A pool cleaner's bumper skirt comes in two polypropylene halves that meet at the robot's sides with a 0.6 mm gap. This part ties two ends together from below, so that their edges stay level when the skirt bumps a wall; it carries no steady load. Measured from the middle of the gap, each half has a boss 9 mm away, about 7.2 mm across at its flat lower face, with a 2.8 mm pilot hole 9 mm deep. Both faces lie in one plane. The part sits in chlorinated water and sun, and 10,000 are needed a year.

Two bosses in one plane need no more than a flat strap. It is moulded in polypropylene like the skirt, so both stand the same water and move alike with heat.

The strap is 30 by 12 mm and 2 mm thick. Its two 4 mm holes lie 18 mm apart and pass 3.5 mm tapping screws, which suit the 2.8 mm pilots. That leaves 4 mm of material beside each hole and beyond it. A 9.5 mm screw then reaches 7.5 mm into the boss and stops short of the pilot's floor.

The corners have a 4 mm radius, and the edge has 1 degree of draft, so the mould parts at the underside and needs no slide. The strap is the same both ways round and fits either side of the robot.

The part in CadQuery (millimetres):

```python
"""Skirt joiner."""

import cadquery as cq

DRAFT = 1
ST35 = (3.5, 6.6, 2.9, 2.8, 4)
CLEAR = 4
JOINER_Y = 9


def rounded(width, length, radius):
    return cq.Sketch().rect(width, length).vertices().fillet(radius)


joiner = (
    cq.Workplane("XY")
    .placeSketch(rounded(12, 2 * JOINER_Y + 12, 4))
    .extrude(2, taper=DRAFT)
    .faces(">Z")
    .workplane(origin=(0, 0, 0))
    .pushPoints([(0, JOINER_Y), (0, -JOINER_Y)])
    .hole(ST35[CLEAR])
)

result = joiner
```
